- Purpose: close one slot of a motor's stator after winding, and keep the two coils in it apart.
- Slot, in radii from the motor's axis: a 3 mm opening to the bore, lips whose outer side lies at 43, and a bottom at 54.5. The core is 60 long.
- A 0.25 mm insulating film lines the slot from lip to lip and stands 2 mm out at each end.
- The coils leave a lane 2.3 wide along the slot's middle. Their undersides slope from radius 43.5, at 5.7 off the middle, to 44.7 at 1.2 off.
- It goes in from the end, past finished coils. The whole stator is dipped in varnish afterwards.
- Winding heat up to 155 °C; 200 V supply.
- 240,000 a year.

The slot is the same along its whole length, so one constant section does the job: a T, extruded and cut to length. PPSU keeps its stiffness at 155 °C.

The foot is 8 mm wide and 0.5 thick, and lies on the film at radius 43.25. It covers the 3 mm opening and laps the film by 2.5 mm on each lip. At its edge, 4 mm off the middle, the coils' underside is at about 43.95 and the foot's top at 43.75, so it slides in beneath them.

The fin is 0.8 mm thick in the 2.3 mm lane, which leaves 0.75 mm a side for pushing it past the wires. It ends 0.1 mm short of the film at the slot's bottom. A 0.4 mm radius joins fin and foot. The wedge is 64 mm long, flush with the film at both ends.

CAD program (build123d, mm):

```python
"""Slot wedge."""

from build123d import *

SHEET = 0.5
SHEETS = 120
STACK = SHEET * SHEETS
SHOE = 43
YOKE = 54.5
LINER_T = 0.25
LINER_PROUD = 2
WEDGE_W, WEDGE_T, WEDGE_FIN, WEDGE_PLAY = 8, 0.5, 0.8, 0.1  # laps each lip of the liner by 2.5; its fin parts the coils


def outline(points, plane=Plane.XZ):
    """A closed sketch through points; a third number rounds that corner. On XZ it is half a section, (r, z)."""
    with BuildSketch(plane) as sketch:
        Polygon(*[p[:2] for p in points], align=None)
        for x, y, radius in (p for p in points if len(p) == 3):
            fillet(sketch.vertices().sort_by_distance((x, y, 0))[0], radius)
    return sketch.sketch


def both_sides(points):
    """A half outline, and back along its mirror image across X."""
    return [*points, *[(x, -y, *r) for x, y, *r in points[::-1]]]


def wedge_section():
    foot, w, fin = SHOE + LINER_T, WEDGE_W / 2, WEDGE_FIN / 2
    return outline(both_sides([(YOKE - LINER_T - WEDGE_PLAY, fin), (foot + WEDGE_T, fin, 0.4), (foot + WEDGE_T, w), (foot, w)]), Plane.XY)


with BuildPart() as wedge:
    extrude(wedge_section(), STACK / 2 + LINER_PROUD, both=True)

result = wedge.part
```
